Customers bolt a camera or a short post to the top of a submersible steel hull. Beside its flat roof the hull slopes away, and a level seat is needed there.

- Datum: the edge where roof and slope meet. From it the slope falls outward at 40 degrees for 97 mm, measured level; then the side drops upright.
- The seat's top is level with the roof and must stay off the roof itself.
- Bolts: four M6, at 23 and 73 mm outward from the datum and 28 mm to each side of the seat's middle. Lock nuts go on from below, after the hull is finished.
- Load: a 5 kg device 250 mm above the seat, with knocks of 5 g, so about 61 N m.
- The hull must not be pierced. It is hosed down, and hands reach across it.
- Quantity: 160 a year.

A solid wedge would be heavy and would hide the nuts. Instead I fold one piece of 4 mm 304 sheet into a level pad, 104 mm long and 85 mm deep, with a cheek at each end. The cheeks' lower edges are cut to the 40 degree slope and welded there, so the hull stays whole.

The pad's inner edge runs on as a 78 mm wide tongue until it meets the slope 5 mm outside the roof's edge, where it is welded too. The bends stop short of it, so they don't foul the hull.

The outboard side is open. Under the inner bolts the slope is 15 mm below the sheet, enough for an M6 lock nut and a spanner. The knock puts 61 N m over bolts 50 mm apart, about 0.6 kN on each of two. The pad also has a slot of 44 x 20 mm. The piece is small enough to tumble, which breaks its edges.

CAD program (OpenSCAD, mm):

```openscad
/* Shoulder tab. A level pad for a camera or a post; its two cheeks stand on the hull's slope.

x counts outward from the hull's middle, so the datum edge lies at x = 165; y counts from the seat's middle, and z upward from the roof's level.
*/

$fn = 96;
eps = 0.01;

function corners(dx, dy, x = 0, y = 0) =
    [for (j = [-1, 1], i = [-1, 1]) [x + i * dx / 2, y + j * dy / 2]];

CLEAR_M6 = 6.6;  // clearance holes
SHEET = 4;
ROOF_HALF = 165;
SLOPE = 40;
TAB_L = 104;
TAB_X = [170, 255];
TAB_HOLES_X = 213;
TAB_HOLES = corners(50, 56);

BODY_R = 5;

x0 = TAB_X[0];
x1 = TAB_X[1];
half = TAB_L / 2;
depth = 60;

function on_slope(drop) = [ROOF_HALF + drop / tan(SLOPE), -drop];

// An upright outline below y = 0, with its two upper corners rounded.
module arch(width, height, r) {
    hull() {
        for (side = [-1, 1])
            translate([side * (width / 2 - r), -r]) circle(r);
        translate([-width / 2, -height]) square([width, height - r]);
    }
}

// The section of the folded sheet, with inner radius r.
module folded(t, r) {
    difference() {
        arch(TAB_L, depth, r + t);
        translate([0, -t]) arch(TAB_L - 2 * t, depth, r);
    }
}

module cheek() {
    polygon([
        [x1, eps],
        [x1, -14],
        on_slope(50),
        on_slope(14),
        [on_slope(14)[0], eps]
    ]);
}

// The cheeks' outline, and the pad's full length between the bends.
module keep() {
    pad_w = TAB_L - 2 * (SHEET + BODY_R) - 8;
    rotate([90, 0, 0])
        linear_extrude(TAB_L + 2 * eps, center = true) cheek();
    translate([x0 - eps, -pad_w / 2, -SHEET - eps])
        cube([x1 - x0 + 2 * eps, pad_w, SHEET + 2 * eps]);
}

module slot(length, width) {
    hull()
        for (side = [-1, 1])
            translate([0, side * (length - width) / 2]) circle(d = width);
}

difference() {
    intersection() {
        translate([x0, 0, 0])
            rotate([90, 0, 90])
                linear_extrude(x1 - x0) folded(SHEET, BODY_R);
        keep();
    }
    translate([TAB_HOLES_X, 0, -SHEET - eps])
        linear_extrude(SHEET + 2 * eps) {
            slot(44, 20);
            for (p = TAB_HOLES)
                translate(p) circle(d = CLEAR_M6);
        }
}
```
